Front and right side of a benchtop chiller, 1,500 a year, this part faces hands and splashes and lets out warm air, up to 200 m³/h, without admitting a finger. In mm from its front right corner at bench level (x left, y back, z up), it stands on the base at z 7.9 (M4 at x 15, y 55/200/345), ends at x 215 (M4 at y 20, z 19; earth stud at z 430), and meets the top at z 506.8 (welded), the grille's magnet rail behind the front at z 406–422 (welded) and the rear panel at y 384 (M4 at x 10, z 24/258/492). It frames a lift-out grille, 174×377, centred on x 107.5 from z 23.5, with 14×1.2 tabs at x 52.5/162.5, y 10.4; a 126×60 display board centred on z 470.5 (2.2 mm screws, x 40/175, z 442.5/478.5); and, at y/z, a 13.6×28 switch (64.5/438.5), 10.5×97 level scale (169/431) and 87.5×78 port window (253/330).

Bending front and side from one sheet leaves no seam at the corner that users see and touch. The sheet is 1.21 mm DC01, turret punched because it has hundreds of equal slots, then bent, welded to the magnet rail and the top, ground flush where the seam shows, and powder coated.

The corner has a 6 mm radius. Returns at the left and rear stiffen the free edges and take the screws, and a 22 mm flange rests on the base.

The grille opening leaves 0.7 mm on each side. Its lower edge folds in as a 15 mm sill, with slots 1.1 mm wider than the tabs and 1.1 mm clear before and behind, so the grille can tilt and lift out.

Seven rows hold 277 vents of 3.2 × 37 mm, too narrow for a finger. Together they open 0.033 m², so even the full 200 m³/h leaves at only 1.7 m/s. The top row breaks off round the port window. The switch opening is cut to size for snapping in; the level opening is 2 mm wider than the scale's slot.

The part in FreeCAD (millimetres):

```python
"""Cabinet, from its front right corner at bench level. Here x runs to the right, so the part lies at negative x."""

import FreeCAD as App
import Part
from FreeCAD import Vector

UP, DOWN, LEFT, BACK = Vector(0, 0, 1), Vector(0, 0, -1), Vector(-1, 0, 0), Vector(0, 1, 0)
XY = (Vector(1, 0, 0), Vector(0, 1, 0), Vector(0, 0, 1))  # x, y, across
XZ = (Vector(1, 0, 0), Vector(0, 0, 1), Vector(0, 1, 0))
YZ = (Vector(0, 1, 0), Vector(0, 0, 1), Vector(1, 0, 0))
SHEET, PLATE = 1.21, 1.9
WIDTH, DEPTH, TOP, CORNER = 215, 384, 508, 6
MIDDLE = -WIDTH / 2
FOOT_H = 6
BOTTOM = FOOT_H + PLATE
FLANGE, FLANGE_Y, RETURN = 22, 40, 27
M4_HOLE, NUT_HOLE = 5, 5.4
VENT, VENT_PITCH, VENT_COUNT, VENT_FIRST = (3.2, 37), (5.85, 43.5), (42, 7), (126.6, 42.5)
GRILLE_W = 174
GRILLE_Z = 23.5
GRILLE_H = 377
GRILLE_GAP = 0.7
SILL_D = 15
TAB_X = 55
TAB_Y = 11
TAB_W = 14
TAB_PLAY = 1.1
PANEL = Vector(MIDDLE, 0, 470.5)
DISPLAY_BOARD = (126, 60)
BEZEL_SCREW = 2.2
BEZEL_SCREWS = [(x, y) for x in (-67.5, 67.5) for y in (-28, 8)]
ROCKER_AT = (64.5, 438.5)
ROCKER_CUT = (13.6, 28)
SCALE_AT = (169, 431)
SCALE_SLOT = (10.5, 97)
PORT_AT = (253, 330)
PORT_WINDOW = (87.5, 78)
PORT_Z = PORT_AT[1]

SIDE_SCREW_Y, REAR_SCREW_Z, REAR = (55, 200, 345), (24, 258, 492), DEPTH + SHEET
FIXINGS = {
    "cabinet": (DOWN, [Vector(-15, y, FOOT_H) for y in SIDE_SCREW_Y]),
    "return": (LEFT, [Vector(-WIDTH, 20, 19)]),
    "rear right": (BACK, [Vector(-10, REAR, z) for z in REAR_SCREW_Z]),
}
EARTH_STUD = (LEFT, [Vector(-WIDTH, 20, 430)])


def block(xs, ys, zs):
    return Part.makeBox(xs[1] - xs[0], ys[1] - ys[0], zs[1] - zs[0], Vector(xs[0], ys[0], zs[0]))


def rods(d, start, end, way, points):
    return [Part.makeCylinder(d / 2, end - start, point + way * start, way) for point in points]


def pierce(shape, d, seats):
    return shape.cut(rods(d, -6, 3, *seats))


def folded(plane, outline, span, t=SHEET, radius=None):
    """Sheet bent along its outer corners, which run anticlockwise in the plane; span is its reach across the plane."""
    x_dir, y_dir, across = plane
    outer, radius = [Vector(x, y, 0) for x, y in outline], radius or 2 * t
    inward = [UP.cross(b - a).normalize() * t for a, b in zip(outer, outer[1:])]
    inner = [corner + before + after for corner, before, after in zip(outer, [Vector(), *inward], [*inward, Vector()])]

    def place(point, reach):
        return x_dir * point.x + y_dir * point.y + across * reach

    points = [place(point, span[0]) for point in outer + inner[::-1]]
    sheet = Part.Face(Part.makePolygon(points + points[:1])).extrude(across * (span[1] - span[0]))
    for corners, r in ((outer, radius), (inner, radius - t)):
        bends = [place(corner, sum(span) / 2) for corner in corners[1:-1]]
        edges = [e for e in sheet.Edges if any((e.CenterOfMass - bend).Length < 1e-4 for bend in bends)]
        sheet = sheet.makeFillet(r, edges)
    return sheet


def side_vents():
    places = [(VENT_FIRST[0] + i * VENT_PITCH[0], VENT_FIRST[1] + k * VENT_PITCH[1])
              for k in range(VENT_COUNT[1]) for i in range(VENT_COUNT[0])]
    return [(y, z) for y, z in places if abs(y - PORT_AT[0]) > PORT_WINDOW[0] / 2 + 6 or z < PORT_Z - PORT_WINDOW[1] / 2]


height, half = (BOTTOM, TOP - SHEET), GRILLE_W / 2 + GRILLE_GAP
part = folded(XY, [(-WIDTH, RETURN), (-WIDTH, 0), (0, 0), (0, DEPTH - 10)], height, radius=CORNER)
part = part.fuse(folded(XY, [(0, DEPTH - 10), (0, DEPTH), (-18, DEPTH)], height)).removeSplitter()

# Foot flange; small bend reliefs show beside it and beside the sill
part = part.cut(block((-FLANGE, 0), (FLANGE_Y - 1.5, DEPTH), (0, BOTTOM + 3.5)))
part = part.fuse(folded(XZ, [(-FLANGE, BOTTOM), (0, BOTTOM), (0, 20)], (FLANGE_Y, DEPTH - 6))).removeSplitter()

# Grille opening and sill
part = part.cut(block((MIDDLE - half, MIDDLE + half), (0, SHEET), (GRILLE_Z - 3.5, GRILLE_Z + GRILLE_H + 1)))
part = part.fuse(folded(YZ, [(SILL_D, GRILLE_Z), (0, GRILLE_Z), (0, GRILLE_Z - 6)],
                        (MIDDLE - half + 1.5, MIDDLE + half - 1.5))).removeSplitter()
tab_w, tab_y = (TAB_W + TAB_PLAY) / 2, TAB_Y - SHEET / 2
part = part.cut([block((x - tab_w, x + tab_w),
                       (tab_y - SHEET / 2 - TAB_PLAY, tab_y + SHEET / 2 + TAB_PLAY),
                       (GRILLE_Z - SHEET, GRILLE_Z + SHEET))
                 for x in (MIDDLE - TAB_X, MIDDLE + TAB_X)])  # slots for the grille's tabs

board_w, board_h = DISPLAY_BOARD[0] + 1, DISPLAY_BOARD[1] + 2
window = block((PANEL.x - board_w / 2, PANEL.x + board_w / 2), (0, SHEET),
               (PANEL.z - board_h / 2, PANEL.z + board_h / 2))
screws = rods(BEZEL_SCREW + 0.6, 0, SHEET, BACK, [PANEL + Vector(x, 0, z) for x, z in BEZEL_SCREWS])
part = part.cut([window, *screws])

for places, (w, h) in (([ROCKER_AT], ROCKER_CUT), ([PORT_AT], PORT_WINDOW),
                       ([SCALE_AT], (SCALE_SLOT[0] + 2, SCALE_SLOT[1] + 1)), (side_vents(), VENT)):
    part = part.cut([block((-SHEET, SHEET), (y - w / 2, y + w / 2), (z - h / 2, z + h / 2)) for y, z in places])

part = pierce(part, NUT_HOLE, FIXINGS["cabinet"])
part = pierce(part, NUT_HOLE, FIXINGS["rear right"])
part = pierce(part, M4_HOLE, FIXINGS["return"])
part = pierce(part, 4, EARTH_STUD)

result = part.removeSplitter()
Part.show(result)
```
